- Holds a round window in the underside of a hinged lid, above a bowl in which photoresist is spun.
- Datum: the window's centre, on the lid's underside.
- Seat in the lid: 186.6 diameter, 1.5 deep. Four M3 threads on a radius of 87, at 45° to the lid's edges.
- Clear view wanted: 140 diameter.
- Pane: 150 diameter, with a foam gasket of 141 inside diameter on its face. The gasket stands 1 proud of the seat's floor when free and should end level with it.
- The bowl's wall below is 190 inside diameter, and the ring hangs into its mouth when the lid is shut.
- Load: pane and splinter guard, 1.4 N, plus the foam's push.
- Resist and acetone splash it directly.
- Quantity: 300 a year.

Splashes of acetone rule out paint, so the ring is bare 5052 aluminium, laser-cut. A flat ring needs no tool beyond a drill and countersink.

The inside is 140, the full view, which covers the edge of the 150 pane by 5 mm all round and presses the whole width of the gasket. The flat face bottoms on the seat's floor, so the seat and not the fitter's hand sets the foam's squeeze.

The outside is 186. That leaves 0.3 mm all round in the seat and 2 mm to the bowl's wall.

The ring is 3 mm thick. The countersinks take about 1.7 mm of that, which puts the screw heads flush and leaves 1.3 mm of metal under them. Proud heads would catch resist and wiping cloths. Half the thickness stands out of the lid, into the bowl's mouth.

CAD program (CadQuery, mm):

```python
"""Window ring. Origin: the middle of the face that lies on the seat's floor and presses the pane's gasket, 1.5 above the lid's underside. With the lid shut, z points down into the bowl."""

import math
import cadquery as cq

CLEAR = {2: 2.4, 3: 3.4, 4: 4.5, 5: 5.5}  # ISO 273 clearance holes
SINK = 2.24  # ISO 10642 head diameter over thread diameter
WINDOW_D = 140
RING_D = 186
RING_T = 3
RING_SCREW_R = 87


def circle_of(radius, count, start=0):
    return [(radius * math.cos(a), radius * math.sin(a)) for a in (math.radians(start + k * 360 / count) for k in range(count))]


RING_SCREWS = circle_of(RING_SCREW_R, 4, 45)

ring = (
    cq.Workplane("XY")
    .circle(RING_D / 2)
    .circle(WINDOW_D / 2)
    .extrude(RING_T)
    .faces(">Z")
    .workplane(origin=(0, 0, 0))
    .pushPoints(RING_SCREWS)
    .cskHole(CLEAR[3], SINK * 3, 90)
)

result = ring
```
